- Keeps a timing belt from running off its pulley. Each pulley has one at either end of the teeth.
- Pulley: aluminium, 45.1 mm over the teeth. Beside the teeth is a shoulder 41 mm across. The ring sits on it, against the teeth, and a lip of the pulley is staked over it to 42.6 mm across.
- Belt: its back runs at 47.5 mm diameter.
- Room round the pulley: 58 mm across.
- Load: only the belt's light side push; speed about 2,100 rpm.
- Dry, indoors.
- Four in each machine, 4,800 a year.

The side push is light, so a plain flat ring is enough. It is laser cut from 1 mm 5052-H32 sheet, which needs no tool of its own.

The bore is 41.1 mm. That drops over the 41 mm shoulder with 0.05 mm all round, and leaves the staked lip 0.75 mm of metal to hold. On its other face the ring bears against the ends of the teeth, so it can't tip.

The outside is 49 mm. It stands 0.75 mm above the back of the belt, so the belt can't climb over, and stays well inside the room available. Both faces are alike, so it can't be fitted the wrong way round.

The model, in CadQuery:

```python
"""Nut pulley flange."""

import cadquery as cq

FLANGE_T = 1
NUT_STEP = 41
NUT_PULLEY_FLANGE = 49
FLANGE_PLAY = 0.1

result = (
    cq.Workplane("XY")
    .circle(NUT_PULLEY_FLANGE / 2)
    .circle((NUT_STEP + FLANGE_PLAY) / 2)
    .extrude(FLANGE_T)
)
```
